Two leads and an air tube reach a robot's moving platform from above. They need a fixed point over the tool motor, clear of the rods that swing around it. Heights are from the platform's top, distances from the tool axis.

- Platform: M4 threads at 61 and 69 mm on one radial line.
- Motor: on the tool axis; its corner on that line is 26.5 mm out up to 27 mm height, and 24.3 mm above. It is 101 mm high, with a round cap of 37 mm diameter up to 104 mm.
- Line clamp: 36 mm wide, 14 mm high, held by one M4 screw. Its seat's centre is at 139.7 mm height, 10.6 mm out on the same side, facing the axis and tipped 25 degrees from upright toward it. The screw is 2.5 mm off the radial line.
- Rods swing past: above 20 mm height, keep the part within 40 mm of the axis.
- Pull of the lines: under 10 N, at 2 g.
- 300 a year.

A strip of sheet with two bends does this job. It is laser cut from 3 mm mild steel, 20 mm wide.

The foot runs outward from the heel to the two M4 screws. The upright stands 30 mm from the tool axis, 3.5 mm clear of the motor's corner. With its thickness and half its width it reaches 34.5 mm out, inside the 40 mm that the rods leave.

At 98 mm the strip leans 25 degrees toward the axis. It is still 4 mm clear of the corner at the motor's full height, then passes over the cap. The neck is 54 mm long, and the clamp's hole lies 46 mm along it, 2.5 mm off the middle.

At the foot's bend 10 N gives 10 x 140/(20 x 3²/6) = 47 MPa. The bends have 3 mm inside radii, and the free corners are rounded by 3 mm.

CAD program (FreeCAD, mm):

```python
"""Lead mast. An angle that stands on the platform beside the tool motor and leans over it. Its heel is the origin, 30 mm from the tool axis, which lies toward +y."""

import math
import FreeCAD as App
import Part
from FreeCAD import Vector

AIR_TUBE = 6
WRIST_CABLE = 5
LINES = [(AIR_TUBE, -9), (WRIST_CABLE, 8.5), (WRIST_CABLE, 14)]  # air, encoder, power: diameter, and place beside the clamp's screw
MAST_W = 20
MAST_T = 3
MAST_KNEE = 98
MAST_FOOT = 45
MAST_HOLES = (31, 39)
MAST_LEAN, MAST_NECK = 25, 54  # the neck's angle and length; it leans toward the motor's axis, out of the rods' sweep
LEAD_CLAMP_AT = 46
CLEAR = {3: 3.4, 4: 4.5, 5: 5.5, 6: 6.6}
MAST_BEND = App.Placement(Vector(0, 0, MAST_KNEE), App.Rotation(Vector(1, 0, 0), -MAST_LEAN))
LINES_MIDDLE = (LINES[0][1] + LINES[-1][1]) / 2
MAST_SEAT = MAST_BEND * App.Placement(Vector(-LINES_MIDDLE, 0, LEAD_CLAMP_AT), App.Rotation())

knee, back = (0, MAST_KNEE), (-MAST_T, MAST_KNEE + MAST_T * math.tan(math.radians(MAST_LEAN / 2)))
top = [tuple(MAST_BEND.multVec(Vector(0, y, MAST_NECK)))[1:] for y in (0, -MAST_T)]
side = [(0, 0), knee, *top, back, (-MAST_T, MAST_T), (-MAST_FOOT, MAST_T), (-MAST_FOOT, 0), (0, 0)]
profile = Part.Face(Part.makePolygon([Vector(-MAST_W / 2, y, z) for y, z in side]))
mast = profile.extrude(Vector(MAST_W, 0, 0))
for corner, radius in (((-MAST_T, MAST_T), MAST_T), ((0, 0), 2 * MAST_T), (knee, MAST_T), (back, 2 * MAST_T)):
    bend = min(mast.Edges, key=lambda e: e.CenterOfMass.distanceToPoint(Vector(0, *corner)))
    mast = mast.makeFillet(radius, [bend])

# the corners of both ends: the only edges as long as the sheet is thick
ends = [e for e in mast.Edges if abs(e.Length - MAST_T) < 1e-4]
mast = mast.makeFillet(MAST_T, ends)

holes = [Part.makeCylinder(CLEAR[4] / 2, 3 * MAST_T, Vector(0, -y, -MAST_T)) for y in MAST_HOLES]
clamp_hole = Part.makeCylinder(CLEAR[4] / 2, 3 * MAST_T, Vector(0, -2 * MAST_T, 0), Vector(0, 1, 0))
holes.append(clamp_hole.transformed(MAST_SEAT.toMatrix()))
mast = mast.cut(holes)

result = mast
Part.show(result)
```
